Water may drip through a robot cleaner's key opening on to its main board, and this cover keeps it off. In mm from the floor midway between the wheels (x rearward, y right, z up), the board's top is at z 51.6 and its corners at (-148, ±41), (-122, -41), (-122, -106), (-89, -106), (-89, -14), (-73, -14), (-73, 16), (-68, 16), (-68, 78), (-122, 78) and (-122, 41). Its screw holes are at (-141, ±33), (-110, -90) and (-78, 58). Leads leave on all four sides at z 53.8. The key presses two switches at (-132, 0) and (-114, 0); screw heads at (-133, 31) and (-113, 31) hang to z 64, and ribs behind x -102.6 to z 66.5. 500,000 a year.

The cover is an open-bottomed tray that follows the board's outline 1.5 mm outside it, so drips fall past the edge. PP sheds water, bends without cracking and is light; walls of 1.4 mm are enough, as nothing loads it.

The rim stops at z 56.6. That leaves 5 mm above the board for plugs and leads on every side. The roof has two levels: z 60 in front, below the key's screws, and z 65.4 behind x -102.5, which uses the height under the ribs.

Four hollow feet stand on the board at its own screw holes, so the same screws hold both. The screw heads sink into the feet.

The key must reach its switches, so the roof has two 6 mm holes there, at (-132, 0) and (-114, 0). The key's two pins are 3 mm thick and pass through with 1.5 mm to spare all round. A collar 1.5 mm high and 1.5 mm thick rings each hole and turns back water that runs along the roof. Most of the water drips from the key's lower edge, an oval of 38 x 20 mm round (-123, 0). A single 34 mm hole for both pins would lie under over 60% of that edge, and those drops would fall straight on the board round the switches. With two small holes the whole edge drips on the roof, 5.5 mm outside the collars.

The model, in build123d:

```python
"""Board shield."""

from build123d import *

DRAFT = 1
CLEAR_S = 2.5
KEY_X, KEY_PITCH = -123, 18
BOARD_Z, BOARD_T = 50, 1.6
BOARD = [(-148, -41), (-122, -41), (-122, -106), (-89, -106), (-89, -14), (-73, -14), (-73, 16), (-68, 16), (-68, 78), (-122, 78), (-122, 41), (-148, 41)]
FLOOR_BOARD_SCREWS, BAY_BOARD_SCREW = [(-141, 33), (-141, -33), (-110, -90)], (-78, 58)
BOARD_SCREWS = FLOOR_BOARD_SCREWS + [BAY_BOARD_SCREW]
SHIELD_T, SHIELD_ZS, SHIELD_STEP_X = 1.4, (56.6, 60, 65.4), -102.5
ADD = Mode.ADD
CUT = Mode.SUBTRACT


def poly(points, r=0):
    """A polygon; a third number rounds that corner, r all the others."""
    face = Face(Wire.make_polygon([p[:2] for p in points]))
    for p in points:
        if radius := p[2] if len(p) > 2 else r:
            face = face.fillet_2d(radius, [face.vertices().sort_by_distance((*p[:2], 0))[0]])
    return face


def inset(points, by):
    """The corners of an anticlockwise polygon, moved inward."""
    out = []
    for a, b, c in zip(points[-1:] + points[:-1], points, points[1:] + points[:1]):
        u, v = Vector(b[0] - a[0], b[1] - a[1]).normalized(), Vector(c[0] - b[0], c[1] - b[1]).normalized()
        k = by / (1 + u.dot(v))
        out.append((b[0] - k * (u.Y + v.Y), b[1] + k * (u.X + v.X), *(max(r - by, 1) for r in b[2:])))
    return out


def disc(at, d):
    return Face(Wire.make_circle(d / 2, Plane((*at, 0))))


def discs(spots, d):
    return [disc(at, d) for at in spots]


def prisms(sketches, z0, z1, draft=DRAFT, on=Plane.XY):
    """Each sketch extruded from z0 to z1, narrowing by the draft (widening, if that is negative)."""
    way, out = (0, 0, 1 if z1 > z0 else -1), []
    for sketch in sketches if isinstance(sketches, list) else [sketches]:
        solid = extrude(sketch.moved(Pos(0, 0, z0)), abs(z1 - z0), way, mode=Mode.PRIVATE).solid()
        if draft:
            solid = solid.draft([f for f in solid.faces() if abs(f.normal_at().Z) < 0.5], Plane((0, 0, z0), z_dir=way), draft)
        out.append(solid.moved(on.location))
    return out


def pull(sketches, z0, z1, draft=DRAFT, mode=ADD, on=Plane.XY):
    add(prisms(sketches, z0, z1, draft, on), mode=mode)


def bore(spots, d, z0, z1, on=Plane.XY):
    pull(discs(spots, d), z0, z1, 0, CUT, on)


z0, low, high = SHIELD_ZS
whole = inset(BOARD, -1.5)
raised = [(SHIELD_STEP_X, whole[3][1]), *whole[3:9], (SHIELD_STEP_X, whole[8][1])]
with BuildPart() as part:
    pull(poly(whole, 2.4), z0, low)
    pull(poly(raised, 2.4), z0, high)
    pull(poly(inset(whole, SHIELD_T), 1.2), z0, low - SHIELD_T, mode=CUT)
    pull(poly(inset(raised, SHIELD_T), 1.2), z0, high - SHIELD_T, mode=CUT)
    for spots, top in ((FLOOR_BOARD_SCREWS, low), ([BAY_BOARD_SCREW], high)):
        pull(discs(spots, 7.6), BOARD_Z + BOARD_T, top - 0.5, -DRAFT)
        pull(discs(spots, 5.2), BOARD_Z + BOARD_T + SHIELD_T, top + 1, -DRAFT, CUT)
    bore(BOARD_SCREWS, CLEAR_S, BOARD_Z, z0)
    # a collared hole for each of the key's pins
    pins = [(KEY_X + s * KEY_PITCH / 2, 0) for s in (1, -1)]
    pull(discs(pins, 9), low, low + 1.5, 0)
    bore(pins, 6, z0, low + 1.5)

result = part.part
```
